In a robot wrist joint, torque of up to 37 N m has to pass from the output bearing to the next link. The bearing's face is the datum: it offers eight M3 threads on Ø31 and a Ø3 dowel on the same circle, midway between two of them, and a cable tube's head, Ø13.96, stands with its liner 2.5 mm out of its middle and centres the part. The link has an Ø57 socket whose floor lies 13 mm in front of the datum. Eight radial M3 screws enter at 8.5 mm, and a slot 3.1 mm wide, midway between two of them and in line with the dowel, clocks the link. Fixed screw heads ring the bearing from Ø48.5 outwards and stand 3 mm forward; the part turns past them. Cables run through the middle. 450 are needed each year.

The part is a stepped plug, turned from 7075 bar. Its Ø57 rim fills the socket with 0.04 mm of play and stops on the floor. Behind the rim it narrows to an Ø45 neck, so it passes the fixed screw heads with 1 mm to spare in front of them.

Eight M3 screws of class 12.9, at about 3.5 kN each, grip with 8 × 3500 × 0.15 × 0.0155 = 65 N m, above the 37 N m peak; the dowel backs them. Each head presses on 14.7 mm² with some 240 MPa. That is too near the yield of 6061, hence 7075.

The heads lie in an Ø40 recess, on a web 6.5 mm thick. The rim round it is 8.5 mm thick and takes the radial threads and the clocking pin. A small counterbore shuts in the cable tube's head and liner.

The part in FreeCAD (millimetres):

```python
"""Small output flange. z = 0 is its ring of radial screws; the bearing's face lies at z = 8.5, and the link towards -z."""

import math
import FreeCAD as App
import Part
from FreeCAD import Vector

CLEAR = {3: 3.4, 4: 4.5, 5: 5.5, 6: 6.6, 8: 9}
BREAK = 0.3  # chamfer on turned edges
FIT = 0.04  # play of a pilot, off the shaft
PRESS = 0.02  # the clocking pin's seat is reamed this much under size, the dowel's hole this much over
SOCKET_FLOOR = -4.5
SPIGOT_END = 4.5
CLOCK_PIN_D = 3
RECESS_FLOOR = 2  # the output flange's screws bear here
TUBE_HEAD = 2  # this and LINER_T shape the flange by the depth of its counterbore
LINER_T = 0.5

socket = 57
radial_n = 8
lip0 = 8.5
lip_bore = 47
out_circle = 31
out_n = 8
out_bolt = 3
out_pin = (3, 8)
recess = 40
tube_seat = 11

Z = Vector(0, 0, 1)


def half_section(points):
    """The sketch of a round piece, from its corners (radius, height)."""
    corners = [Vector(r, 0, z) for r, z in points]
    return Part.Face(Part.makePolygon(corners + corners[:1]))


def broken(points, size=BREAK):
    """The same corners, with a chamfer on each square outside edge."""
    turn = math.copysign(1, sum(a[0] * b[1] - b[0] * a[1] for a, b in zip(points, points[1:] + points[:1])))
    out = []
    for before, p, after in zip(points[-1:] + points[:-1], points, points[1:] + points[:1]):
        a = Vector(before[0] - p[0], before[1] - p[1], 0)
        b = Vector(after[0] - p[0], after[1] - p[1], 0)
        if p[0] > 0 and min(a.Length, b.Length) > 2.5 * size and turn * b.cross(a).z / (a.Length * b.Length) > 0.99:
            out += [(p[0] + size * v.x / v.Length, p[1] + size * v.y / v.Length) for v in (a, b)]
        else:
            out.append(p)
    return out


def around(diameter, angles, z=0):
    """Places on a bolt circle."""
    return [App.Rotation(Z, a).multVec(Vector(diameter / 2, 0, z)) for a in angles]


def evenly(count, first=0):
    return [first + 360 * k / count for k in range(count)]


def radial(radius, angles, z=0):
    """Places on a cylinder, each with its z pointing outward."""
    outward = App.Placement(Vector(radius, 0, z), App.Rotation(Vector(0, 1, 0), 90))
    return [App.Placement(Vector(0, 0, 0), App.Rotation(Z, a)) * outward for a in angles]


def coupling_angles():
    return evenly(radial_n, 180 / radial_n)


def plug_holes(wall):
    """The threads and the pin hole through a plug's wall."""
    depth = wall + 0.5
    thread = Part.makeCylinder(3 / 2, depth, Vector(0, 0, -depth))
    pin = Part.makeCylinder((CLOCK_PIN_D - PRESS) / 2, depth, Vector(0, 0, -depth))
    holes = [thread.transformed(place.toMatrix()) for place in radial(socket / 2, coupling_angles())]
    holes += [pin.transformed(place.toMatrix()) for place in radial(socket / 2, [0])]
    return holes


def output_pin_at():
    """A dowel clocks the output flange on the bearing, and backs the grip of its screws."""
    return Vector(out_circle / 2, 0, SOCKET_FLOOR - 1)


def output_flange_corners():
    plug, neck, head, floor = (socket - FIT) / 2, lip_bore / 2 - 1, tube_seat / 2 + 1.5, lip0 - TUBE_HEAD - LINER_T - 0.1
    return broken([(recess / 2, SOCKET_FLOOR), (plug, SOCKET_FLOOR), (plug, SPIGOT_END), (neck, SPIGOT_END), (neck, lip0), (head, lip0),
                   (head, floor), (tube_seat / 2, floor), (tube_seat / 2, RECESS_FLOOR), (recess / 2, RECESS_FLOOR)])


def output_angles():
    return evenly(out_n, 180 / out_n)


part = half_section(output_flange_corners()).revolve(Vector(0, 0, 0), Z, 360)

through = lip0 - SOCKET_FLOOR + 2
holes = [Part.makeCylinder(CLEAR[out_bolt] / 2, through, p)
         for p in around(out_circle, output_angles(), SOCKET_FLOOR - 1)]
holes.append(Part.makeCylinder((out_pin[0] + PRESS) / 2, through, output_pin_at()))
holes += plug_holes((socket - recess) / 2)

result = part.cut(holes)
Part.show(result)
```
